Two small servo motors drive a robot's wrist through toothed belts. Each needs a mount that fixes it to the forearm casting and lets the belt be tensioned. That makes 3,000 a year.

Datum is the motor's axis, at its flange face. The flange is 40 mm square with a pilot 30 mm across and 3 mm high, and four M4 threads on a 46 mm circle at 45°. The motor hangs in a window, with its flange face level with the casting's seat. The casting has M4 threads at (32, −13) and (−32, 13); on the forearm's other side the pattern is mirrored. The belt leaves within 13° of the x axis, and its length can put the motor up to 0.5 mm off. It pulls with 84 N at peak. A pulley hub, 20 mm across, starts 7 mm above the flange face.

Since the motor's face and the casting's seat are level, a flat plate can lie across both. It is 3 mm mild steel, laser cut and zinc plated. With low button heads on the motor's screws it stays under the 7 mm at which the pulley's hub begins.

The motor is centred in a 30.3 mm hole and held by four screws. The two casting holes are slots with 3 mm of travel along x. As the belt runs within 13° of that direction, nearly all the travel becomes tension, and ±1.5 mm covers the belt's 0.5 mm three times.

The outline is an S: full width round the motor, with an ear towards each casting screw and the two unused corners cut away. Nothing is folded or countersunk, so the same plate turned over fits the mirrored side.

The part in CadQuery (millimetres):

```python
"""Wrist motor plate."""

import cadquery as cq

CLEAR = {4: 4.5}

# AC servo motor 200 V 100 W 0.32 N m, 24 V brake, absolute encoder
SERVO_100_PILOT = 30
SERVO_100_CIRCLE = 46

MOTOR_PLATE_SCREWS = [(32, -13), (-32, 13)]
WRIST_PLATE_T = 3

result = (
    cq.Workplane("XY")
    .polyline([(-39, 21.5), (22, 21.5), (22, 3), (39, -4), (39, -21.5), (-22, -21.5), (-22, -3), (-39, 4)])
    .close()
    .extrude(WRIST_PLATE_T)
    .edges("|Z")
    .fillet(4)
    .faces(">Z")
    .workplane(origin=(0, 0, 0))
    .hole(SERVO_100_PILOT + 0.3)
    .polarArray(SERVO_100_CIRCLE / 2, 45, 360, 4)
    .hole(CLEAR[4])
    .pushPoints(MOTOR_PLATE_SCREWS)
    .slot2D(3 + CLEAR[4], CLEAR[4])  # belt tension
    .cutThruAll()
)
```
